The actuator's output angle has to be read at its rear end, so a slender piece must carry that angle through the hollow motor shaft.

z = 0 is the output flange's inner face. The flange has a 6 mm reamed hole there, 3.5 mm deep, and M5 thread below it to 12.5 mm. A hardened sleeve, 6 mm bore, 10 mm outside and 10 mm long, must sit against that face as a seal's running surface. The motor shaft's bore narrows to 10 mm and turns about 3,000 rpm faster. A ball bearing in it, 7 mm bore, spans z 87.5 to 90.5 and must not be loaded endways. At z 91.3 a magnet holder with an M4 stem, 6 mm long, screws on.

Allow 20 N mm of drag at the bearing; twist should stay below 0.01 degree. Don't disturb the magnet's field.

I start from 8 mm ground bar of stainless 303. It is practically non-magnetic, and its middle needs no turning: only the ends are turned. In the 10 mm bore that leaves 1 mm all round.

With 20 N mm of drag over about 80 mm, the 8 mm length twists by 20 × 80 / (77,000 × 402) = 0.00005 rad, or 0.003 degree; the thinner front end adds about as much.

At the front an M5 thread pulls the shaft into the flange, and a 5.98 mm pilot centres it. The same diameter carries the sleeve, which is clamped between the flange and the 8 mm shoulder at z 10. A 3.8 mm relief ends the thread cleanly. At the rear the journal is 6.98 mm from z 86, longer than the bearing, so it slides through and puts no end load on it.

A 3 mm cross hole at z 70 takes a bar for tightening; it is drilled in a jig. The rear end is tapped M4, 7.5 mm deep, for the holder.

The part in build123d (millimetres):

```python
"""Sensing shaft."""

from build123d import *

PITCH = {2: 0.4, 2.5: 0.45, 3: 0.5, 4: 0.7, 5: 0.8, 15: 1}
TAP_DRILL = {2: 1.6, 2.5: 2.05, 3: 2.5, 4: 3.3, 5: 4.2}
TAP_RUN_OUT = 3  # pitches drilled under a blind thread
MOUTH = 0.4  # chamfer on a tapped or reamed hole, on diameter
SLIP_PLAY = 0.02
RING_W = 16
BRIM_W = 3
SPLINE_FRONT = -7.5
GREASE_ROOM_DEPTH = 2.5
FRONT_L = 40
MIDDLE_SPIGOT_L = 8
MIDDLE_WALL = 6
FRONT_AT = RING_W + BRIM_W
MIDDLE_AT = FRONT_AT + FRONT_L
WALL_FRONT = MIDDLE_AT - MIDDLE_SPIGOT_L
WALL_REAR = WALL_FRONT + MIDDLE_WALL
TAIL_BEARING = (7, 11, 3, 8.2)
SHAFT_END = 80.5
ROD_D, ROD_PILOT_D, ROD_PILOT_L, ROD_THREAD, ROD_TIP_L, SLEEVE_L = 8, 6, 3, 5, 11, 10
TOMMY_D, TOMMY_Z = 3, 70
ANGLE_CHIP_H = 1.2
MAGNET_GAP = 1
HOLDER_W = 3.5
HOLDER_THREAD = 4
HOLDER_STEM_L = 6
ROD_AT = SPLINE_FRONT - GREASE_ROOM_DEPTH
TAIL_BEARING_AT = SHAFT_END - TAIL_BEARING[2]
LONG_STANDOFF = 30
ENCODER_BOARD_AT = WALL_REAR + LONG_STANDOFF
MAGNET_FACE = ENCODER_BOARD_AT - ANGLE_CHIP_H - MAGNET_GAP


def C(size):
    """A chamfered corner of a section."""
    return chamfer, size


ROD_L, ROD_JOURNAL_Z = MAGNET_FACE - HOLDER_W - ROD_AT, TAIL_BEARING_AT - 1.5 - ROD_AT  # the journal is free to slide in its bearing
ROD_RELIEF_D = 3.8
ROD_RELIEF_W = 2
HOLDER_THREAD_DEPTH = HOLDER_STEM_L + 1.5
ROD_SECTION = (
    [(ROD_THREAD, -ROD_TIP_L, C(0.6)), (ROD_THREAD, -ROD_PILOT_L - 0.2), (ROD_PILOT_D - SLIP_PLAY, 0.3 - ROD_PILOT_L),
     (ROD_PILOT_D - SLIP_PLAY, SLEEVE_L), (ROD_D, SLEEVE_L, C(0.2)), (ROD_D, ROD_JOURNAL_Z - 0.5),
     (TAIL_BEARING[0] - SLIP_PLAY, ROD_JOURNAL_Z), (TAIL_BEARING[0] - SLIP_PLAY, ROD_L, C(0.3))],
    [(0, -ROD_TIP_L), (0, ROD_L)])


def half_section(outside, inside):
    """The sketch that a round piece is revolved from."""
    corners = outside + inside[::-1]
    with BuildSketch(Plane.XZ) as sketch:
        Polygon(*[(d / 2, z) for d, z, *_ in corners[::-1]], align=None)
        for d, z, (finish, size) in (c for c in corners if len(c) > 2):
            finish(sketch.vertices().sort_by_distance((d / 2, z, 0))[0], size)
    return sketch.sketch


def ring_section(bore, outside, width, edge=0.0, z=0.0):
    corner = (C(edge),) if edge else ()
    return half_section(*([(d, z, *corner), (d, z + width, *corner)] for d in (outside, bore)))


def drill_depth(thread, depth):
    return depth + TAP_RUN_OUT * PITCH[thread]


def tapped_hole(thread, depth, mouth=MOUTH):
    CounterSinkHole(thread / 2, (thread + mouth) / 2, depth, 90)
    Hole(TAP_DRILL[thread] / 2, drill_depth(thread, depth))


with BuildPart() as rod:
    revolve(half_section(*ROD_SECTION), Axis.Z)
    revolve(ring_section(ROD_RELIEF_D, ROD_D, ROD_RELIEF_W, z=-ROD_PILOT_L - ROD_RELIEF_W), Axis.Z, mode=Mode.SUBTRACT)
    with Locations(*[Pos(0, 0, TOMMY_Z) * Rot(0, 90 * side, 0) * Pos(0, 0, ROD_D / 2) for side in (1, -1)]):  # for the bar that tightens it
        CounterSinkHole(TOMMY_D / 2, TOMMY_D / 2 + MOUTH, ROD_D / 2, 90)
    with Locations((0, 0, ROD_L)):
        tapped_hole(HOLDER_THREAD, HOLDER_THREAD_DEPTH)

result = rod.part
```
